Where a small quadcopter's left-hand arm meets the body, a cover closes the arm's root and forms its upper pivot. Measure from the fold axis at belly level: u outward, v toward the outer flank, z up. The arm's base lies below z 7.2. Around the axis it rises as a cup, 10 mm outside and 6.05 mm inside, from z 7.1 to 11.1. A gap in the cup's wall, 4.4 mm wide and facing outward along u, lets the wires in from the arm. A 1.4 mm screw comes up at (13, -0.1) through a recess in the base, 3 mm wide and 1.2 mm deep. Above, the lid has a 6.2 mm socket that begins at z 12.4, in which this part turns 92° and takes 38 N sideways. The lid's skirt stops the open arm at u 1.

Four wires, the thickest 0.9 mm, must pass up the axis and leave toward the body's middle. They come with their plug already fitted, and a 4 mm silicone sleeve, 2.5 mm long, grips them at the top. An oval light, 11 x 6.2 mm, sits across the seam at u 9.4 in the outer flank, with a lamp board, 7 mm high, 2.2 mm behind its face. The next cover begins at u 20.4 at the top and 20.3 at the seam, and its tongue reaches 1.3 mm under this part's roof. Yearly need: 200,000.

The pivot has to be a bearing and a cable duct at once, so the journal is hollow: 6 mm outside with a 2.6 mm bore. It stands 3.3 mm above the cap. A plug won't go through 2.6 mm, so a 1.2 mm slot runs the journal's full height and the finished harness is laid in from the side. The top widens to 3.8 mm to squeeze the 4 mm sleeve.

A slotted tube is weak under 38 N, so its foot reaches down into the base's cup and is held at both ends. A 1 mm rib also ties it to the screw boss, through the gap in the cup's wall. That boss enters the base's recess by 1.2 mm and takes the shear of the seam, sparing the screw.

I mould the cap in ABS with 1.0 mm walls. Slot, bore and light opening all draw vertically. The shoulder toward the body is set back 0.2 mm, so the base alone meets the open stop. A small rib keeps the lamp board down. The end faces of this cap and the next cover both lean for draft, and come closest at the seam. An end at u 20.3 would leave no gap there, so I set the face back 0.1 mm, to u 20.2. That leaves 0.09 mm at the seam and 0.27 mm at the top.

The model, in FreeCAD:

```python
"""Root cap left. Drawn with x as u and y as v, then mirrored: in the result y runs against v, and the outer flank faces -y."""

import FreeCAD as App
import Part
from FreeCAD import Vector
import math

DRAFT, RIB_DRAFT = 1, 0.5  # walls; ribs and bores
WALL = 1.0
RIB = 0.9
PLAY = 0.1  # a side, between mouldings
LEAD_IN = 0.3
SKIRT_X = 25  # the skirts end here, and stop the open arms
PIVOT_X = 24
SEAM_Z, ARM_Z1, ARM_DRAFT = 7.2, 12.2, 5
ARM_TOP_R = 1.2
SHOULDER_U, POD_END, POD_SIDE, POD_R = SKIRT_X - PIVOT_X, 51.4, -3, 4
ARM_PLAN = [(SHOULDER_U, -4.6, 0), (8, -4.9, 10), (21.5, -1.9, 40), (35, -1.8, 25), (41.5, POD_SIDE, 12), (POD_END, POD_SIDE, POD_R),
            (POD_END, 10.6, 7.5), (27, 9.9, 150), (SHOULDER_U, 6.6, 0)]  # corners and their radii, at the seam
CAP_U, CAP_GAP = 20.3, 0.2  # cross seam between the two caps
LENS_U, LENS_L, LENS_H = 9.4, 11, 6.2
LAMP_H = 7
LAMP_DEEP = 2.2
HUB_R = 5
JOURNAL_D = 6
TOP_JOURNAL_H = 3.3
WIRE_BORE = 2.6
LEAD_SLOT = 1.2
LEAD_ANGLE = 230
SLEEVE_SEAT = 3.8
KEY_H = 1.2  # the root cap's boss reaches into the base's, and takes the shear of the seam
ROOT_SCREW = (13, -0.1)
ROOT_TIE = (12.8, -1.6)
ARM_BOSS_D = 2.9
ARM_PILOT_D = 1.1


def tan(degrees):
    return math.tan(math.radians(degrees))


def outline(corners, z, grow=0):
    """The edges, at z, of a counterclockwise polygon whose corners (x, y, radius) are rounded; grow moves all its sides outward."""
    bends = []
    for before, corner, after in zip(corners[-1:] + corners, corners, corners[1:] + corners[:1]):
        a, b = ((Vector(*q[:2]) - Vector(*p[:2])).normalize().cross(Vector(0, 0, 1)) for p, q in ((before, corner), (corner, after)))
        miter = (a + b) * (1 / (1 + a.dot(b)))
        point = Vector(corner[0], corner[1], z)
        if corner[2]:
            radius = math.copysign(corner[2], a.cross(b).z)  # negative at an inside corner
            centre = point - miter * radius
            bends.append([centre + n * (radius + grow) for n in (a, (a + b).normalize(), b)])
        else:
            bends.append([point + miter * grow])
    edges = []
    for bend, following in zip(bends, bends[1:] + bends[:1]):
        if len(bend) == 3:
            edges.append(Part.Arc(*bend).toShape())
        edges.append(Part.LineSegment(bend[-1], following[0]).toShape())
    return edges


def drafted(plan, z0, z1, draft=RIB_DRAFT, grow=0):
    """A prism on a list of corners, which has their size (and grow more all round) at z0, and narrows toward z1."""
    foot = outline(plan, z0, grow)
    head = outline(plan, z1, grow - abs(z1 - z0) * tan(draft))
    faces = [Part.Face(Part.Wire(foot)), Part.Face(Part.Wire(head))]
    for low, high in zip(foot, head):
        a, b = (low.valueAt(t) for t in (low.FirstParameter, low.LastParameter))
        c, d = (high.valueAt(t) for t in (high.FirstParameter, high.LastParameter))
        if isinstance(low.Curve, Part.Circle):
            angle = math.degrees(low.LastParameter - low.FirstParameter)
            faces.append(Part.makeLine(a, c).revolve(low.Curve.Center, low.Curve.Axis, angle))
        else:
            faces.append(Part.Face(Part.makePolygon([a, b, d, c, a])))
    prism = Part.Solid(Part.Shell(faces))
    return Part.Solid(Part.Shell(prism.Faces))  # a forward solid whose faces all look outward


def block(x0, x1, y0, y1, z0, z1, draft=RIB_DRAFT):
    """A rib or pocket that narrows from z0 toward z1."""
    return drafted([(x0, y0, 0), (x1, y0, 0), (x1, y1, 0), (x0, y1, 0)], z0, z1, draft)


def post(x, y, z0, z1, d, draft=RIB_DRAFT):
    """A boss or cored hole that is d across at z0 and narrows toward z1."""
    high, foot, way = abs(z1 - z0), Vector(x, y, z0), Vector(0, 0, math.copysign(1, z1 - z0))
    if draft:
        return Part.makeCone(d / 2, d / 2 - high * tan(draft), high, foot, way)
    return Part.makeCylinder(d / 2, high, foot, way)


def mouth(x, y, z, inward, d, size=LEAD_IN):
    """The lead-in of a bore that is d across and runs up (1) or down (-1) from z."""
    return post(x, y, z - inward * 0.1, z + inward * (size + 0.1), d + 2 * size + 0.2, 45)


def arm_half(inset=0):
    """The beam and pod above the seam, or what lies inset inside them."""
    end = ARM_Z1 - inset
    half = drafted(ARM_PLAN, SEAM_Z, end, ARM_DRAFT, -inset)
    rim = [e for e in half.Edges if abs(e.CenterOfMass.z - end) < 1e-3]
    rim.sort(key=lambda e: e.CenterOfMass.x)
    half = half.makeFillet(max(ARM_TOP_R - inset, 0.4), rim[1:])  # all but the shoulder
    return Part.Solid(half.Shells[0])


def flank():
    """A frame on the arm's outer flank at the light window: x along the arm, y inward, z up."""
    (u0, v0, _), (u1, v1, _) = ARM_PLAN[-1], ARM_PLAN[-2]
    slope = (v1 - v0) / (u1 - u0)
    return App.Placement(Vector(LENS_U, v0 + slope * (LENS_U - u0), SEAM_Z),
                         App.Rotation(Vector(0, 0, 1), 180 + math.degrees(math.atan(slope))))


def lens_opening():
    ellipse = Part.Ellipse(Vector(LENS_L / 2 + PLAY, -1, 0), Vector(0, -1, LENS_H / 2 + PLAY), Vector(0, -1, 0))
    opening = Part.Face(Part.Wire([ellipse.toShape()])).extrude(Vector(0, 1 + LAMP_DEEP - 0.2, 0))
    return opening.transformed(flank().toMatrix())


def lead_way(wide, z0, z1):
    """From the arm into the hub."""
    return block(0, HUB_R + 1, -wide / 2, wide / 2, z0, z1)


def hub_room():
    """Where the root cap's walls give way to the cup."""
    roof = ARM_Z1 - WALL
    return [post(0, 0, SEAM_Z, roof, 2 * (HUB_R + PLAY)), block(0, HUB_R - 1.4, -HUB_R - 1, 0, SEAM_Z, roof)]


def cap_boss(at, tie, foot=SEAM_Z):
    posts = [post(*p, z, ARM_Z1 - WALL / 2, ARM_BOSS_D, -RIB_DRAFT) for p, z in ((at, foot), (tie, SEAM_Z))]
    return posts[0].fuse(posts[1]).removeSplitter().cut(post(*at, foot, ARM_Z1 - WALL + PLAY, ARM_PILOT_D))


def lead_slot():
    """Through the journal, so that a finished harness is laid in from the side."""
    slot = block(0, HUB_R + 1, -LEAD_SLOT / 2, LEAD_SLOT / 2, SEAM_Z - 1, ARM_Z1 + TOP_JOURNAL_H + 1, -RIB_DRAFT)
    return slot.rotated(Vector(0, 0, 0), Vector(0, 0, 1), LEAD_ANGLE)


def make_root_cap():
    roof, top = ARM_Z1 - WALL, ARM_Z1 + TOP_JOURNAL_H
    cap = arm_half().cut(arm_half(WALL))
    # the shoulder is set back and thickened, so that only the base meets the open stop
    cap = cap.cut(block(0, SHOULDER_U + 2 * PLAY, 0, 2 * HUB_R, SEAM_Z, roof, -DRAFT))
    cap = cap.fuse(block(SHOULDER_U + 0.8 * WALL, SHOULDER_U + 1.8 * WALL, HUB_R - WALL, HUB_R + 0.9, SEAM_Z, roof + PLAY, -RIB_DRAFT)).removeSplitter()
    for room in hub_room():
        cap = cap.cut(room)
    cap = cap.fuse(post(0, 0, roof, ARM_Z1, 2 * HUB_R - 3 * PLAY)).removeSplitter()
    # hollow journal and its foot
    cap = cap.fuse(post(0, 0, ARM_Z1, top, JOURNAL_D)).fuse(post(0, 0, roof, SEAM_Z, JOURNAL_D)).removeSplitter()
    cap = cap.makeChamfer(LEAD_IN, [e for e in cap.Edges if e.CenterOfMass.z > top - 0.01])
    for room in (lead_way(WIRE_BORE + 4 * PLAY, SEAM_Z, roof),
                 block(WIRE_BORE / 2 + 3 * PLAY, HUB_R - WALL, 0, JOURNAL_D / 2, SEAM_Z, roof),
                 post(0, 0, SEAM_Z, top, WIRE_BORE, 0),
                 post(0, 0, top, ARM_Z1, SLEEVE_SEAT),
                 mouth(0, 0, top, -1, SLEEVE_SEAT),
                 lead_slot()):
        cap = cap.cut(room)
    # the end is set back by PLAY, as the draft of both caps' end faces uses up CAP_GAP at the seam
    cap = cap.cut(block(CAP_U - CAP_GAP / 2 - PLAY, 2 * POD_END, -POD_END, POD_END, ARM_Z1 + 1, SEAM_Z - 1, DRAFT))
    cap = cap.cut(lens_opening())
    tie = block(WIRE_BORE / 2, ROOT_TIE[0] - WALL, ROOT_TIE[1] - WALL / 2, ROOT_TIE[1] + WALL / 2,
                SEAM_Z, roof + WALL / 2, -RIB_DRAFT)  # ties the journal to the screw
    cap = cap.fuse(tie).removeSplitter()
    cap = cap.fuse(cap_boss(ROOT_SCREW, ROOT_TIE, SEAM_Z - KEY_H)).removeSplitter()
    keeper = block(-2, 2, LAMP_DEEP, LAMP_DEEP + RIB, LAMP_H / 2 + 2 * PLAY, ARM_Z1 - SEAM_Z - WALL / 2, -RIB_DRAFT)  # holds the lamp board down
    return cap.fuse(keeper.transformed(flank().toMatrix())).removeSplitter()


result = make_root_cap().mirror(Vector(0, 0, 0), Vector(0, 1, 0))
Part.show(result)
```
